Design the piece that holds a live RF contact in the earthed wall of a matching unit. The contact sees 3,500 V peak at 13.56 MHz, and a sprung pin pushes it inward with 100 N.

All depths run inward from the wall's outer face, on one axis. The wall is 3 mm thick with a 53 mm hole. Behind it lies an earthed housing, from 3 to 17 mm deep, with a 44.2 mm bore. At its wall side this has a recess 62.6 mm across and 2.96 mm deep, in which two 3 mm dowels stand 56 mm apart.

The brass contact is 27 mm across from 2.5 to 14 mm deep, where its shoulder must seat. Two 3 mm dowels, 20 mm apart, stand 4 mm out of the shoulder. Its 12 mm stem runs on to 37 mm, threaded M12 x 1 over the last 11 mm, for a 6 mm nut on a 24 mm washer. Tightening must not turn anything.

We build 400 a year; the air is clean and dry.

Surface length between live and earthed metal shapes this part. I turn it from polyetherimide rod, which insulates well and stays stiff when the contact runs warm; 400 a year would not pay for a mould.

A 3 mm collar, 62 mm across, sits in the housing's recess. It stands 0.04 mm proud, so the wall nips it tight. A 52.6 mm spigot fills the wall's hole, and a 44 mm neck runs back to 29 mm, leaving 8 mm of stem for washer and nut.

The contact sits in a 37 mm well, 14 mm deep. From its shoulder the surface path runs over floor, side, step and rim, about 25 mm to the wall. At the back the neck stands 12 mm out of the housing, which gives about 21 mm from the washer. The shortest way to earth is 8.6 mm, through air and 3.5 mm of plastic.

Holes of 3.2 mm fit over both pairs of dowels and take the nut's torque.

The model, in CadQuery:

```python
"""Output insulator."""

import cadquery as cq

DOWEL_D = 3
DOWEL_L = 8
PLAY = 0.2
BASE_T = 3
INSULATOR_D = 53
WELL_D = 37
COLLAR_D, COLLAR_T, NECK_D, WELL_DEEP, INSULATOR_H = 62, 3, 44, 14, 29
COLLAR_PINS = 56
CONTACT_PINS = 20
STEM_D = 12


def pair(spacing):
    return [(i * spacing / 2, 0) for i in (-1, 1)]


def holes(places, z, d, depth):
    return cq.Workplane("XY", origin=(0, 0, z)).pushPoints(places).circle(d / 2).extrude(-depth)


def blind(places, z, d, depth):
    """Holes that end in the drill's point."""
    drill = turned([(0, 0), (d / 2, 0), (d / 2, -depth), (0, -depth - 0.3 * d)]).val()
    return cq.Workplane("XY", origin=(0, 0, z)).pushPoints(places).eachpoint(lambda place: drill.moved(place))


def turned(profile):
    return cq.Workplane("XZ").polyline(profile).close().revolve(360, (0, 0, 0), (0, 1, 0))


INSULATOR_OUTSIDE = [((INSULATOR_D - 2 * PLAY) / 2, 0), ((INSULATOR_D - 2 * PLAY) / 2, -BASE_T), (COLLAR_D / 2, -BASE_T),
                     (COLLAR_D / 2, -BASE_T - COLLAR_T), (NECK_D / 2, -BASE_T - COLLAR_T),
                     (NECK_D / 2, 1 - INSULATOR_H), (NECK_D / 2 - 1, -INSULATOR_H)]
INSULATOR_INSIDE = [(24.5, 0), (22.5, -3), (WELL_D / 2, -3), (WELL_D / 2, -WELL_DEEP), ((STEM_D + PLAY) / 2, -WELL_DEEP)]
CONTACT_DOWELS = pair(CONTACT_PINS)
DOWEL_HOLE = DOWEL_L / 2 + 1

result = (
    turned(INSULATOR_OUTSIDE + [((STEM_D + PLAY) / 2, -INSULATOR_H)] + INSULATOR_INSIDE[::-1])
    .cut(holes(pair(COLLAR_PINS), -BASE_T, DOWEL_D + PLAY, COLLAR_T))
    .cut(blind(CONTACT_DOWELS, -WELL_DEEP, DOWEL_D + PLAY, DOWEL_HOLE))
)
```
